On the roof of a tow tractor's cab a folded bracket, 100 mm wide over all, carries a 0.9 kg lidar on its top and a 0.52 kg camera on its front leg. A side piece at each edge must hold it on the curved visor. Take the lidar's axis and the bracket's top face as datum. The top sheet is 5 thick and starts 44 behind the axis; the front leg's inner face is 42 ahead and its lower end 124 down, with a 5 mm radius inside the bend. The visor's skin is an arc of 283 radius, centred 244 behind and 345 below. Leads come up through the visor between the two sides. Bumps count as 5 g. Make 200 a year.

A flat plate at each side closes the bracket into a stiff box, and it needs no bend. I laser-cut it from 3 mm S235, which welds to both the visor and the 5 mm bracket.

The upper edge lies under the top sheet and the front edge against the leg, with the corner rounded to 5 mm to sit in the bend. The rear part of the lower edge follows the visor's 283 mm arc. It touches over about 33 mm; ahead of that the visor drops away, and the edge runs level and then rises to the end of the leg.

That short seam is the place to check. Lidar, camera and bracket weigh about 2.3 kg, and the two side plates add 0.6 kg. At 5 g that is 142 N, roughly 55 mm ahead of the seams, and two seams of 33 x 3 mm take it with about 7 MPa. The plate is flat, so both sides are one part.

The part in CadQuery (millimetres):

```python
"""Pedestal cheek, the plate at each side of the lidar's bracket.

X runs forward and Z up from the floor under the tractor's rear axle. The lidar's axis is at x = 928 and the bracket's top face at z = 2140; y = 0 is the middle of the plate's thickness.
"""

import math
import cadquery as cq

SHEET = 3
THIN_PLATE = 5
CAB_FRONT = 1295
CAB_TOP = 2075
KNEE_Z, RAKE_ANGLE, FRONT_R = 1030, 22, 280
LIDAR_X = 928
PEDESTAL_Z = 2140
PEDESTAL_L = 88


def rake_x(z):
    """The front pillar's face at height z."""
    return CAB_FRONT - (z - KNEE_Z) * math.tan(math.radians(RAKE_ANGLE))


PEDESTAL_X = (LIDAR_X - PEDESTAL_L / 2, LIDAR_X + PEDESTAL_L / 2 + SHEET - THIN_PLATE)

(rear, front), low, top = PEDESTAL_X, PEDESTAL_Z - 170, PEDESTAL_Z - THIN_PLATE

# The centre of the bend between the hoop's raked pillar and its roof
bend_x = rake_x(CAB_TOP) - FRONT_R * math.tan(math.radians(90 - RAKE_ANGLE) / 2)
bend_z = CAB_TOP - FRONT_R
hoop_bend = cq.Workplane("XZ").center(bend_x, bend_z).circle(FRONT_R + SHEET).extrude(SHEET, both=True)

cheek = (
    cq.Workplane("XZ")
    .polyline([(rear, low), (LIDAR_X, low), (front, low + 45), (front, top), (rear, top)])
    .close()
    .extrude(SHEET / 2, both=True)
    .edges("|Y and >X and >Z")
    .fillet(THIN_PLATE)
    .cut(hoop_bend)
)

result = cheek
```
